In a small wheel drive, this compound gear passes torque from a PA6 pinion (12 teeth, module 0.7, profile shift +0.3) at 19.6 mm to a PA6 wheel (46 teeth, module 0.8, shift -0.3, 5 mm face) at 23.2 mm on the opposite side. It turns at up to 330 rpm on a fixed 2 mm steel pin, between two 5 mm thrust bosses 9.5 mm apart. Measured from the lower boss, the output wheel occupies 0.15 to 5.15 mm and the driving pinion 3.15 to 9.35 mm. The peak torque is 0.104 N m, in grease. One million are needed a year.

The two centre distances fix the teeth: 44 at module 0.7 for the input and 12 at module 0.8 for the output. Both mates are PA6, so this gear is acetal, because unlike plastics wear less against each other. Moulding forms both tooth sets and the bore in one piece.

The small pinion takes 0.104 / 0.0048 = 22 N. Over 5 mm of face, with a form factor of 0.3, that is about 18 MPa. Its profile shift of +0.3 avoids undercut at 12 teeth, and the large wheel has -0.3 to match its own mate.

The gear is 9.2 mm long, which leaves 0.3 mm of end play, and its bore is 2.15 mm. A recess 1.8 mm deep thins the large wheel to a 2 mm web, so that it cools evenly and stays round. The 8.8 mm hub stands out beyond the 5 mm thrust boss, and the gate sits on that free ring.

The model, in FreeCAD:

```python
"""Second gear. The lower thrust boss's face is at z = 2.65, and the gear starts at z = 2.8."""

import FreeCAD as App
import Part
from FreeCAD import Vector
from math import acos, cos, degrees, pi, radians, sin, tan

LEAD_IN = 0.3
WHEEL_STAGES = ((0.5, 12, 48), (0.7, 12, 44), (0.8, 12, 46))    # module, pinion, wheel
SHIFT, BACKLASH = 0.3, 0.16
LAYER_A = 2.8
LAYER_B = 8.2
LAYER_TOP = 12
GEAR_HUB_R = 4.4


def polar(r, angle, z=0):
    return Vector(r * cos(radians(angle)), r * sin(radians(angle)), z)


def gear(module, teeth, z0, z1, shift=0, gap_first=False):
    """Involute teeth, 20 degrees, with a tooth (or a gap) on +x."""
    pitch, angle = module * teeth / 2, radians(20)
    base, tip, root = pitch * cos(angle), pitch + module * (1 + shift), pitch - module * (1.25 - shift)
    involute = lambda a: tan(a) - a
    thick = module * (pi / 2 + 2 * shift * tan(angle) - BACKLASH / 2)
    half = lambda r: degrees(thick / 2 / pitch + involute(angle) - involute(acos(min(base / r, 1))))
    low, step, edges = max(base, root), 360 / teeth, []
    line = lambda a, b: edges.append(Part.LineSegment(a, b).toShape())
    for k in range(teeth):
        mid = (k + gap_first / 2) * step
        radii = (low, (low + tip) / 2, tip)
        rising = [polar(r, mid - half(r), z0) for r in radii]
        falling = [polar(r, mid + half(r), z0) for r in reversed(radii)]
        foot = polar(root, mid + half(low), z0)
        if root < low:
            line(polar(root, mid - half(low), z0), rising[0])
        edges.append(Part.Arc(*rising).toShape())
        line(rising[-1], falling[0])
        edges.append(Part.Arc(*falling).toShape())
        if root < low:
            line(falling[-1], foot)
        line(foot, polar(root, mid + step - half(low), z0))
    return Part.Face(Part.Wire(edges)).extrude(Vector(0, 0, z1 - z0))


def ring(profile):
    """A profile in r and z, revolved about the z axis."""
    points = [Vector(r, 0, z) for r, z in profile]
    face = Part.Face(Part.makePolygon(points + points[:1]))
    return face.revolve(Vector(0, 0, 0), Vector(0, 0, 1), 360)


def stage_pinion(k, z0, z1):
    return gear(WHEEL_STAGES[k][0], WHEEL_STAGES[k][1], z0, z1, SHIFT)


def stage_wheel(k, z0, z1):
    return gear(WHEEL_STAGES[k][0], WHEEL_STAGES[k][2], z0, z1, -SHIFT, gap_first=True)


def web_recess(inner, outer, z0, z1):
    """Thins a gear between its hub and its rim."""
    return ring([(inner, z0), (outer, z0), (outer - 0.1, z1), (inner + 0.1, z1)])


def lead_in(d, mouth, size=LEAD_IN):
    """Chamfers the mouth of a hole that runs up from z = mouth."""
    r, depth = d / 2 + size, size + 0.1
    return Part.makeCone(r, r - depth, depth, Vector(0, 0, mouth))


part = stage_pinion(2, LAYER_A, LAYER_B)
part = part.fuse(stage_wheel(1, LAYER_B, LAYER_TOP)).removeSplitter()
part = part.cut(web_recess(GEAR_HUB_R, 12.2, LAYER_TOP, LAYER_B + 2))
part = part.cut(Part.makeCylinder(2.15 / 2, LAYER_TOP))
part = part.cut(lead_in(2.15, LAYER_A))

result = part
Part.show(result)
```
